A plastic cap closes the electronics end of a robot elbow, and this seal between the two rims must keep out dust and splashes to IP54, also after the cap has been off for service. Both rims are the edges of a 120 mm cylinder cut at 18.9° to square, the housing's 3.5 mm thick and the cap's 2.5 mm; posts hold them 2 mm apart, measured square to the cut, and nothing may stand out past the cylinder. We need 50 a year.

The posts fix the gap at 2 mm, so the seal only has to fill it, softly enough not to bend a thin cap. Closed-cell foam 3 mm thick is squeezed by a third. That leaves some spring for uneven rims and does not soak up liquid.

A cylinder cut on a slant has an elliptical rim. The long axis is 120 / cos 18.9° = 126.8 mm, and the short one stays 120 mm. A round ring would leave the rim at two sides.

The ring's edges stand square to the cut, so across the gap they lean 2 × sin 18.9° = 0.65 mm off the cylinder. A ring flush with the outside of the housing's rim would stand out that far past the cap at the cut's low end, which is not allowed, and at the high end it would leave as much of the cap's rim bare.

The ring's outside is therefore 125.4 × 119.4 mm, a little less than the rim's, and its hole is 120.5 × 114 mm. That makes it 2.5 mm wide at the ends of the long axis and 2.7 mm at the sides, and it lies wholly on the housing's 3.5 mm rim. It is stuck on 0.4 mm inside the housing's edge at the high end and 1 mm inside at the low end. So it stays within the cylinder with a little room to bulge, and at least 1.5 mm of the cap's rim bears on foam all round.

It is laser cut flat from self-adhesive sheet, with no tool to pay for. The adhesive side goes on the housing, so the ring stays in place when the cap comes off.

The model, in OpenSCAD:

```openscad
// Medium cap gasket.

$fn = 240;

r = 60;
high = 137;
low = 96;
gasket_t = 3;
end_inset = 0.7;  // the outside's half axes are this much less than the rim's
side_inset = 0.3;
gasket_shift = 0.3;  // toward the rim's high end, at +x: across the gap the cylinder leans that way
eps = 0.01;

rim_slant = atan2(high - low, 2 * r);
stretch = 1 / cos(rim_slant);

module ellipse(rx, ry) {
    scale([rx / ry, 1]) circle(r = ry);
}

translate([gasket_shift, 0, 0])
    difference() {
        linear_extrude(height = gasket_t)
            ellipse(r * stretch - end_inset, r - side_inset);
        translate([0, 0, -eps])
            linear_extrude(height = gasket_t + 2 * eps)
                ellipse((r - 3) * stretch, r - 3);
    }
```
